- Props the arm that holds a levelling jack, at a corner of a steel ground frame.
- Datum: where the upright's face meets the arm's top.
- Arm: 40 mm square steel tube, level, 380 mm long. Upright: the same tube, rising 255 mm above the datum.
- The jack's axis is 398 mm out; its nut starts at 380 mm.
- The frame's corner post stands flat against the backs of upright and arm, and reaches 110 mm out from the datum.
- Load: frame and spacecraft weigh 738 kg. On an uneven floor two jacks may carry it all, 3.6 kN each, upwards.
- Indoors, painted, all welded.
- Four a year.

The jack lifts the arm's end, so the strut works in compression. I run it from 315 mm out on the arm to 221 mm up the upright, 35° above level. Its foot then ends 30 mm short of the jack's nut, and can be welded all round. Its head stays below the upright's top, but its back lies against the corner post, so the head is welded on its other three sides.

About the arm's root, 3.6 kN at 398 mm is balanced by the strut at a lever of 197 mm, which gives 7.3 kN. Square tube of 40 × 3 mm has 444 mm², so it carries 16 MPa. The head's three welds, 129 mm long together and 3 mm thick at the throat, carry 19 MPa. At 385 mm long it is far too stocky to buckle.

Using the same 40 mm width as arm and upright lines up the sides. The steel is S235, sawn with two mitres, 55° and 35° from square, which together make the right angle between arm and upright.

The model, in build123d:

```python
"""Jack strut. The origin is the middle of its foot, on the arm's top 315 mm out from the upright; z runs up along the strut."""

import math
from build123d import *

STRUT, STRUT_WALL, ARM_L, STRUT_LEAN, STRUT_FROM = 40, 3, 380, 55, 25


def sin(degrees):
    return math.sin(math.radians(degrees))


def cos(degrees):
    return math.cos(math.radians(degrees))


def corners(width, length, at=(0, 0)):
    return [(at[0] + i * width / 2, at[1] + j * length / 2) for i, j in ((-1, -1), (1, -1), (1, 1), (-1, 1))]


def outline(points, plane=Plane.XY, radii=()):
    """A polygon as a sketch; radii lists (corner, radius)."""
    area = sum(a[0] * b[1] - a[1] * b[0] for a, b in zip(points, [*points[1:], points[0]]))
    with BuildSketch() as sketch:
        Polygon(*(points if area > 0 else points[::-1]), align=None)
        for corner, radius in radii:
            fillet(sketch.vertices().sort_by_distance((*corner, 0))[0], radius)
    return plane * sketch.sketch


def crown(height, tilt):
    return Plane((0, 0, height), x_dir=(cos(tilt), 0, -sin(tilt)), z_dir=(sin(tilt), 0, cos(tilt)))


def box_tube(width, depth, wall, length, start=0):
    extrude(outline(corners(width, depth), Plane.XY.offset(start), [(c, wall) for c in corners(width, depth)]), length)
    extrude(outline(corners(width - 2 * wall, depth - 2 * wall), Plane.XY.offset(start)), length, mode=Mode.SUBTRACT)


def mitre(length, lower, upper):
    """Cuts a tube's ends at a slant, on the axis at z = 0 and at its length."""
    split(bisect_by=crown(0, lower), keep=Keep.TOP)
    split(bisect_by=crown(length, upper), keep=Keep.BOTTOM)


STRUT_L = (ARM_L - STRUT_FROM - STRUT) / sin(STRUT_LEAN)

with BuildPart() as part:
    box_tube(STRUT, STRUT, STRUT_WALL, STRUT_L + 2 * STRUT, -STRUT)
    mitre(STRUT_L, STRUT_LEAN, STRUT_LEAN - 90)

result = part.part
```
